A mop roller has to be wetted evenly along its whole length while it turns; this part spreads the water.

All places are from the roller's axis and the outer face of its housing: x forward, y along the roller, z up. The roller is 45 mm across, its pile runs from y 9 to 267. Above it is the flat roof of a PC-ABS housing, underside at z 29.5. Two pins stand out of it by 1.2 mm, 2.4 mm across, at x 16.3, y 18 and 260. Three screw bosses, 6.6 mm across, also hang from it, at x 24, y 100 and 134, and at x 4.2, y 115. Water enters through the roof at x 19.3, y 227, by a 4 mm stem that reaches 1 mm below it. A drip cover turns round the roller with an outer radius of 24.7 mm.

Water comes in short pulses of 10 kPa. Every outlet should give the same, and outlets may be at most 10 mm apart. Make 200,000 a year.

With a plain channel along the bar, the outlets near the inlet would get most of each pulse. So the channel first runs to the middle of the bar, then halves itself five times. That gives 2⁵ = 32 outlets, 7.7 mm apart, and from the middle on the way to each is equally long. This matters because the channel is narrow: 1 × 1.5 mm, against 16 mm² for all the outlets together, so much of the pressure is lost on the way.

The five levels lie side by side, 2 mm apart, which makes the bar 13 mm wide, a little more at the inlet. It is 250 mm long and 3 mm thick, and stays above the drip cover. The channels are open at the top, so they mould without cores; the housing's roof closes them. The bar is PC-ABS like the roof, so the two can be welded tight. Pins in the tool form the 0.8 mm outlets, through the remaining 1.5 mm. Two sockets take the roof's pins and place the bar for welding. Over the 242 mm between them two mouldings easily differ by 0.3 mm, and with two round sockets, which have 0.1 mm of play, the bar wouldn't go on. So the socket at y 18 is a slot, 2.5 mm wide and 3.5 mm long in y, which gives its pin 0.55 mm either way; the round one at y 260 keeps the inlet in line with its stem.

The bar's front edge, at x 20.8, would run 0.1 mm into the two bosses at x 24 if it were straight. So it has a hollow round each, 7.4 mm across about the boss's axis and through the whole thickness. That leaves a gap of 0.4 mm, and over 2 mm of wall to the nearest channel.

The part in build123d (millimetres):

```python
"""Nozzle bar."""

from functools import cache
from math import acos, sin, tan
from build123d import *

DRAFT = 0.6
SHELL = 3.0
WALL = 2.0
HOOD_Z = (-11.5, 31.5)
RINSE_X, RINSE_Y, RINSE_SPLITS, RINSE_HOLE, LANE, LANE_PITCH, LANE_DEPTH = 9.3, (14, 264), 5, 0.8, 1, 2, 1.5  # split five times: 32 holes
RINSE_INLET = (RINSE_X + RINSE_SPLITS * LANE_PITCH, 227)
RINSE_PINS = [(RINSE_X + 7, y) for y in (RINSE_Y[0] + 4, RINSE_Y[1] - 4)]
FRONT_BOSSES, BOSS_HOLLOW = [(24, 100), (24, 134)], 7.4  # the housing's screw bosses at the bar's front edge, 6.6 across


def face_of(edges):
    face = Face(Wire(edges))
    return face if face.normal_at().Z > 0 else -face


def chained(runs):
    """A face from runs of one point (a corner) or three (an arc), joined by lines."""
    edges = []
    for run, after in zip(runs, runs[1:] + runs[:1]):
        if len(run) == 3:
            edges.append(Edge.make_three_point_arc(*run))
        if (Vector(run[-1]) - Vector(after[0])).length > 1e-6:
            edges.append(Edge.make_line(run[-1], after[0]))
    return face_of(edges)


def outline(*corners):
    """A polygon of corners (x, y) or (x, y, radius)."""
    spots, runs = [Vector(*c[:2]) for c in corners], []
    for k, (spot, corner) in enumerate(zip(spots, corners)):
        if len(corner) == 2 or not corner[2]:
            runs.append([spot])
            continue
        back, on = (spots[k - 1] - spot).normalized(), (spots[(k + 1) % len(spots)] - spot).normalized()
        half, r = acos(back.dot(on)) / 2, corner[2]
        runs.append([spot + back * (r / tan(half)), spot + (back + on).normalized() * (r / sin(half) - r), spot + on * (r / tan(half))])
    return chained(runs)


def panel(xs, ys, r=0, grow=0):
    (x0, x1), (y0, y1) = (min(xs) - grow, max(xs) + grow), (min(ys) - grow, max(ys) + grow)
    return outline((x0, y0, r), (x1, y0, r), (x1, y1, r), (x0, y1, r))


def disc(d, at=(0, 0)):
    return Face(Wire.make_circle(d / 2, Plane((*at, 0), x_dir=(0.6, 0.8, 0), z_dir=(0, 0, 1))))


def discs(d, places):
    return [disc(d, at) for at in places]


def merged(first, *more):
    return first.fuse(*more).clean().faces()[0]


def level(along, at):
    return {"z": Plane.XY.offset(at), "y": Plane.XZ.offset(-at), "x": Plane.YZ.offset(at)}[along]


def prism(sketch, start, end, draft=DRAFT, along="z"):
    """An extrusion that narrows by its draft from start to end."""
    way = (level(along, end).origin - level(along, start).origin)
    solid = Solid.extrude(level(along, start) * sketch, way)
    sides = [f for f in solid.faces() if abs(f.normal_at().dot(way.normalized())) < 0.5]
    return solid.draft(sides, Plane(level(along, start).origin, z_dir=way), draft) if draft else solid


def pad(sketches, start, end, draft=DRAFT, along="z", mode=Mode.ADD):
    add([prism(s, start, end, draft, along) for s in (sketches if isinstance(sketches, list) else [sketches])], mode=mode)


def pocket(sketches, start, end, draft=DRAFT, along="z"):
    pad(sketches, start, end, draft, along, Mode.SUBTRACT)


def rinse_lanes():
    """The channel from the inlet, which halves itself at each lane, so that the way to every hole is the same; and the holes."""
    middle, half, feed = sum(RINSE_Y) / 2, LANE / 2, RINSE_INLET[0]
    pitch = (RINSE_Y[1] - RINSE_Y[0] - 10) / (2**RINSE_SPLITS - 1)
    runs, ends = [panel((feed, feed), (middle, RINSE_INLET[1]), 0, half)], [middle]
    for k in reversed(range(RINSE_SPLITS)):
        x, reach = RINSE_X + k * LANE_PITCH, pitch * 2**k / 2
        runs += [run for y in ends for run in (panel((x, x + LANE_PITCH), (y, y), 0, half), panel((x, x), (y - reach, y + reach), 0, half if k else half + 0.05))]
        ends = [y + s * reach for y in ends for s in (-1, 1)]
    return merged(*runs), [(RINSE_X, y) for y in ends]


@cache
def make_nozzle_bar():
    """It is welded under the housing's top, which closes its channels."""
    top, (lanes, holes), ((x, y), round_pin) = HOOD_Z[1] - WALL, rinse_lanes(), RINSE_PINS
    pin_slot = panel((x, x), (y - 0.5, y + 0.5), 1.2, 1.25)  # lets bar and housing differ in length
    with BuildPart() as bar:
        pad(merged(panel((RINSE_X - 1.5, RINSE_INLET[0] + 1.5), RINSE_Y, 2), disc(6.4, RINSE_INLET)), top, top - SHELL)
        pocket(discs(BOSS_HOLLOW, FRONT_BOSSES), top - SHELL - 0.01, top + 0.01)
        pocket([lanes, disc(4.1, RINSE_INLET), disc(2.5, round_pin), pin_slot], top + 0.01, top - LANE_DEPTH, 0)
        pocket(discs(RINSE_HOLE, holes), top - SHELL - 1, top, 0)
    return bar.part


result = make_nozzle_bar()
```
